Dirty water enters a pool cleaner through an upright collar in its floor and goes into a lift-out filter basket. Some could creep out under the basket and miss the filter. Please close that path.

Measured from the floor's top face and the collar's centre: the collar is 34.7 × 120.7 mm outside at its foot, with corners of about 6 mm. The basket's underside stops 2.0 mm above the floor, on ribs whose inner faces are 29 mm to either side of the centre, across the collar's short way. Guides leave 144 mm the long way. The closed lid presses the basket down on the ribs. The basket's own opening is 35.6 × 121.6 mm.

The pump's suction is 0.04 bar at most. The basket comes out after each clean, and the part must stay behind on the floor. It lives in pool water with some sand. Quantity: 20,000 a year.

The gap is 2 mm and the pressure only 0.04 bar, so a soft ring under light squeeze is enough. A moulded rubber lip would need its own tool and press harder against the basket.

I cut the ring from 3 mm closed-cell foam sheet with a steel-rule die. Open-cell foam would soak and let water through. The basket squeezes it by 1 mm, a third of its height, and the ribs stop the squeeze there.

The inside is 36 × 122 mm with 7 mm corners. That drops over the collar with about 0.6 mm to spare a side, and lies just outside the basket's opening, so that the whole ring is pressed. The band is 3.5 mm wide, more than its height, so it doesn't tip over. The outside comes to 43 × 129 mm. It is glued to the floor, because the basket would otherwise carry it away.

The model, in build123d:

```python
"""Inlet seal. It closes the way from the inlet past the filter."""

from build123d import *

LIGHT = 2.2
INLET_SIZE = (30, 116)
INLET_SEAL_W, INLET_SEAL_T = 3.5, 3  # soft foam round the collar, squeezed a third by the basket


def inlet_seal_outline(width):
    """Length, width and corner radius, so far outside the seal's inner edge, which clears the collar's rim by 0.8."""
    out = LIGHT + 0.8 + width
    return (INLET_SIZE[0] + 2 * out, INLET_SIZE[1] + 2 * out, 4 + out)


with BuildPart() as seal:
    with BuildSketch():
        RectangleRounded(*inlet_seal_outline(INLET_SEAL_W))
        RectangleRounded(*inlet_seal_outline(0), mode=Mode.SUBTRACT)
    extrude(amount=INLET_SEAL_T)

result = seal.part
```
